Close the front of a cast binocular housing against drizzle and dust, around the objective barrel. With x outward and y up from the hinge axis, the housing's outline runs round arcs of 19 mm radius at (32.5, −14.5), 13 mm at (59.7, −9.7) and 12.5 mm at (43.7, 1.5), and a hollow of 10 mm radius about (56, −32.5), joined by tangents. Its front edge has a 0.5 mm chamfer, and hinge arms stand out from its side 7.1 mm behind the front face. The barrel's M34 × 0.75 thread passes through the cover at (32.5, −14.5) into the housing, and its 39 mm foot comes down on the cover. The face is seen by every buyer, and 12,000 are made a year.

The barrel already presses on this piece, so it needs no screws of its own. Its foot clamps a ring up to 2.4 mm wide round a 34.2 mm hole. Along the 19 mm arc the ring narrows to 1.35 mm, because the bend starts 18.45 mm from the hole's centre. That is enough to pass the barrel's clamping force to the casting: the flat along this arc alone has 78 mm², so even 2000 N presses the sheet with only 26 MPa, and soft 5052 yields at about 90 MPa. The face stays plain.

A shallow pan does the rest. It is drawn from 0.8 mm aluminium 5052 sheet, which is soft enough for the hollow in the outline, and painted. The hole is pierced after drawing, so that the draw cannot pull it out of shape.

The rim reaches 3.2 mm back over the housing, well short of the hinge arms, and covers the joint against splashes. It has 0.25 mm play all round for paint and casting tolerance. The bend is 0.8 mm inside and 1.6 mm outside; the housing's chamfer makes room for it, so the pan lies flat on the casting to within about 0.02 mm.

CAD program (CadQuery, mm):

```python
"""Left front cover.

It is mirrored at the end, so outward from the hinge axis is -X. Z runs from the outside of the face back toward the housing.
"""

from math import acos, atan2, cos, degrees, radians, sin
import cadquery as cq


def polar(r, angle):
    return cq.Vector(r * cos(radians(angle)), r * sin(radians(angle)))


def heading(v):
    return degrees(atan2(v.y, v.x))


OBJECTIVE = cq.Vector(32.5, -14.5)
PRISM_LEG, PRISM_ANGLE = 19.5, 55
TOP_LOBE = OBJECTIVE + polar(PRISM_LEG, PRISM_ANGLE)
OUTER_LOBE = TOP_LOBE + polar(PRISM_LEG, PRISM_ANGLE - 90)
LOBES = [(OBJECTIVE, 19), (cq.Vector(56, -32.5), -10), (OUTER_LOBE, 13), (TOP_LOBE, 12.5)]  # one section all along
SHEET = 0.8
RIM = 4
RIM_PLAY = 0.25
BARREL_THREAD = (34, 0.75)


def belt(circles, grow=0, z=0):
    """The outline at height z of a belt laid anticlockwise round (centre, radius) circles, turning left on positive ones and right on negative ones."""
    circles, runs = [(c, r + grow) for c, r in circles], []
    for (a, r), (b, s) in zip(circles, circles[1:] + circles[:1]):
        normal = heading(b - a) - degrees(acos((r - s) / (b - a).Length))
        runs.append((a + polar(r, normal), b + polar(s, normal)))

    start = runs[0][0]
    outline = cq.Workplane("XY", origin=(0, 0, z)).moveTo(start.x, start.y)
    for (_, end), (after, _) in zip(runs, runs[1:] + runs[:1]):
        outline = outline.lineTo(end.x, end.y).tangentArcPoint((after.x, after.y), relative=False)
    return outline.close()


FRONT_HOLE = BARREL_THREAD[0] + 0.2

room = belt(LOBES, RIM_PLAY, SHEET).extrude(RIM).faces("<Z").edges().fillet(SHEET)
front_hole = cq.Workplane("XY").moveTo(OBJECTIVE.x, OBJECTIVE.y).circle(FRONT_HOLE / 2).extrude(SHEET)

pan = (
    belt(LOBES, RIM_PLAY + SHEET)
    .extrude(RIM)
    .faces("<Z")
    .edges()
    .fillet(2 * SHEET)
    .cut(room)
    .cut(front_hole)
)

result = pan.mirror("YZ")
```
